- Turns the hollow drive sleeve of a robot's track, by roller chain from an 11-tooth motor sprocket 63.7 mm away. The chain has to reduce the speed 2.18 times.
- Chain: ANSI 25, 6.35 mm pitch, 3.3 mm rollers, 3.2 mm between inner plates, 5.8 mm high, 7.4 mm wide.
- Datum: the face of a circlip on the sleeve. The chain's middle plane is 1.4 mm from it.
- Sleeve: 27.95 mm seat, with a 30 mm shoulder 12 mm from the datum.
- Key: 4 × 4 × 10 mm with round ends, sunk 2.5 mm in the sleeve, centred 6 mm from the datum.
- The chain runs in a housing of 30 mm radius round the sleeve.
- Torque: 10 N m driven, 13 N m when the brake holds.
- Made 40 times a year; little lubrication, some damp.

Eleven teeth times 2.18 makes 24, with a pitch radius of 24.3 mm. At 13 N m the chain pulls 535 N. I turn the sprocket from quenched and tempered 42CrMo4, mill the teeth, broach the keyway and blacken it.

The toothed disc is 2.8 mm thick, to enter the 3.2 mm between the chain's plates. It stands at the circlip's end, where the chain runs. The hub fills the 12 mm up to the shoulder, so the circlip and the shoulder hold it without a set screw.

The chain's plates reach in to a radius of 21.4 mm. A 38 mm hub stays 2.4 mm clear of them and still leaves about 3 mm of steel over the keyway. The key stands 1.5 mm proud of the sleeve over a straight length of 6 mm: 13 / 0.014 = 929 N on 9 mm² is about 103 MPa.

CAD program (FreeCAD, mm):

```python
"""Sleeve sprocket."""

import math
import FreeCAD as App
import Part
from FreeCAD import Vector

LEAD_IN = 0.4
SLEEVE_D = 28
SPROCKET_L = 12
SPROCKET_KEY = (4, 10, 2.5)
KEY_TOP_PLAY = 0.3
CHAIN_PITCH = 6.35
ROLLER_D = 3.3
BIG_TEETH = 24
SPROCKET_T = 2.8
CHAIN_ANGLE = 162.7
SPROCKET_HUBS = (38, 15)


def sin(degrees):
    return math.sin(math.radians(degrees))


def cos(degrees):
    return math.cos(math.radians(degrees))


def tan(degrees):
    return math.tan(math.radians(degrees))


def half_section(tips, hub_d, bore, lead_in=LEAD_IN):
    """Half section of a turned piece, with a lead-in on each outer corner."""
    points = [
        (tips / 2 - lead_in, 0),
        (tips / 2, lead_in),
        (tips / 2, SPROCKET_T - lead_in),
        (tips / 2 - lead_in, SPROCKET_T),
        (hub_d / 2, SPROCKET_T),
        (hub_d / 2, SPROCKET_L - lead_in),
        (hub_d / 2 - lead_in, SPROCKET_L),
        (bore / 2 + lead_in, SPROCKET_L),
        (bore / 2, SPROCKET_L - lead_in),
        (bore / 2, lead_in),
        (bore / 2 + lead_in, 0),
    ]
    return Part.Face(Part.makePolygon([Vector(x, 0, z) for x, z in points + points[:1]]))


def keyway_top(shaft, key):
    return shaft / 2 + key[0] - key[2] + KEY_TOP_PLAY


def keyway(shaft, key, length):
    return Part.makeBox(keyway_top(shaft, key), key[0], length, Vector(0, -key[0] / 2, 0))


def sprocket_radius(teeth):
    return CHAIN_PITCH / 2 / sin(180 / teeth)


teeth = BIG_TEETH
hub_d = SPROCKET_HUBS[0]
bore = SLEEVE_D
key = SPROCKET_KEY
first_seat = CHAIN_ANGLE - 180

radius, seat = sprocket_radius(teeth), ROLLER_D / 2 + 0.1
tips = round(CHAIN_PITCH * (0.55 + 1 / tan(180 / teeth)), 1)
flank = 20 + 90 / teeth
a = (-seat * sin(flank), seat * cos(flank))
b = (a[0] + 3.5 * cos(flank), a[1] + 3.5 * sin(flank))

wheel = half_section(tips, hub_d, bore).revolve(Vector(0, 0, 0), Vector(0, 0, 1), 360)

a_low, b_low = Vector(radius + a[0], -a[1], 0), Vector(radius + b[0], -b[1], 0)
a_high, b_high = Vector(radius + a[0], a[1], 0), Vector(radius + b[0], b[1], 0)
outline = Part.Wire([
    Part.Arc(a_high, Vector(radius - seat, 0, 0), a_low).toShape(),
    Part.LineSegment(a_low, b_low).toShape(),
    Part.LineSegment(b_low, b_high).toShape(),
    Part.LineSegment(b_high, a_high).toShape(),
])
gap = Part.Face(outline).extrude(Vector(0, 0, SPROCKET_T))
gaps = [gap.rotated(Vector(0, 0, 0), Vector(0, 0, 1), first_seat + i * 360 / teeth) for i in range(teeth)]

wheel = wheel.cut(gaps)
wheel = wheel.cut(keyway(bore, key, SPROCKET_L))

result = wheel.removeSplitter()
Part.show(result)
```
